- Keeps a paper cup centred as a belt conveyor carries it to a customer.
- Cup: 66 mm across the foot, widening evenly to 81 mm under the rim, 54 mm up; up to 0.3 kg, moving at 60 mm/s.
- Datum: the conveyor's centreline and the top of the belt's ribs. The belt's edge is 37.6 mm out. Beyond it stands an aluminium side rail, from 38.1 to 44.45 mm out, with its top 2 mm above the ribs.
- Sensor posts begin 61 mm out.
- Two guides stand on each side, one before and one after a sliding door; each has about 120 mm of room along the belt.
- Sauce and ice cream drip here. It is wiped every day.
- Quantity: 240 a year, four to a kiosk.

A cup of 0.3 kg can push sideways with only a few newtons, so a flat strip on top of the side rail is enough. Acetal lets a damp paper cup slide, and washing does not harm it. It is cut by laser from 3 mm sheet, and its two holes are then countersunk on a drill press.

The inner edge stands 36 mm from the centreline. Two facing strips leave 72 mm. At the strip's top, 5 mm above the ribs, the cup has widened to 67.4 mm, so it has 2.3 mm each side. The edge also covers the belt's rim by 1.6 mm, yet clears the ribs by 2 mm because the strip lies on the higher rail.

The strip is 100 mm long and 22 mm wide, ending 3 mm short of the sensor posts, with 8 mm chamfers on its outer corners. Two M3 countersunk screws, 60 mm apart, leave a smooth top to wipe. The strip is symmetrical end to end, so the same piece fits all four places.

CAD program (build123d, mm):

```python
"""Guide strip. x is measured from the conveyor's centreline, y from the strip's middle, and z from the floor: the top of the belt's ribs lies at z = 826."""

from build123d import *

DOWN = (Align.CENTER, Align.CENTER, Align.MAX)
CUT = Mode.SUBTRACT
CLEAR = {2: 2.4, 2.5: 2.9, 3: 3.4, 4: 4.5, 5: 5.5, 6: 6.6, 8: 9}  # ISO 273 clearance holes


def slab(x0, x1, y0, y1, z0, z1, mode=Mode.ADD):
    """A box between its six faces."""
    with Locations(((x0 + x1) / 2, (y0 + y1) / 2, (z0 + z1) / 2)):
        return Box(abs(x1 - x0), abs(y1 - y0), abs(z1 - z0), mode=mode)


ABOVE = (0, 0, 1)
SIDES = (1, -1)
HEADS = {"ISO4762": {2: (3.8, 2), 3: (5.5, 3), 4: (7, 4), 5: (8.5, 5), 6: (10, 6), 8: (13, 8)},
         "ISO7380": {3: (5.7, 1.65), 4: (7.6, 2.2), 5: (9.5, 2.75), 6: (10.5, 3.3), 8: (14, 4.4)},
         "DIN653": {4: (16, 3.5)},
         "ISO4017": {6: (10, 4)},
         "ISO10642": {3: (6.72, 1.86), 4: (8.96, 2.48)},
         "TAPPING": {2.2: (4.2, 1.83), 2.9: (5.5, 2.41), 4.2: (8, 3.49)}}
THICK_T = 6.35


def at(x, y, z, way=ABOVE):
    """The place of a countersunk screw: level with the top of its head, with way pointing out of the work."""
    return Plane((x, y, z), z_dir=way).location


def holes(places, d, deep, start=0):
    """Holes along the screws, from start below these places."""
    with Locations(*(p * Pos(0, 0, -start) for p in places)):
        Cylinder(d / 2, deep, align=DOWN, mode=CUT)


def sunk(places, d, deep):
    """Countersunk holes for ISO 10642 screws."""
    head = HEADS["ISO10642"][d][0]
    holes(places, CLEAR[d], deep)
    with Locations(*places):
        Cone(CLEAR[d] / 2, head / 2, (head - CLEAR[d]) / 2, align=DOWN, mode=CUT)


BED = (76.2, 9.525)
CHEEK_Z = (800, 828)
CHEEK_X = BED[0] / 2 + THICK_T
STRIP = (36, 58, 100, 3)
STRIP_SCREW_Y = 30
EDGE_X = CHEEK_X - THICK_T / 2
STRIP_HOLES = [at(EDGE_X, k * STRIP_SCREW_Y, CHEEK_Z[1] + STRIP[3]) for k in SIDES]

x0, x1, length, t = STRIP
with BuildPart() as part:
    slab(x0, x1, -length / 2, length / 2, CHEEK_Z[1], CHEEK_Z[1] + t)
    chamfer(part.edges().filter_by(Axis.Z).group_by(Axis.X)[-1], 8)
    sunk(STRIP_HOLES, 3, t)

result = part.part
```
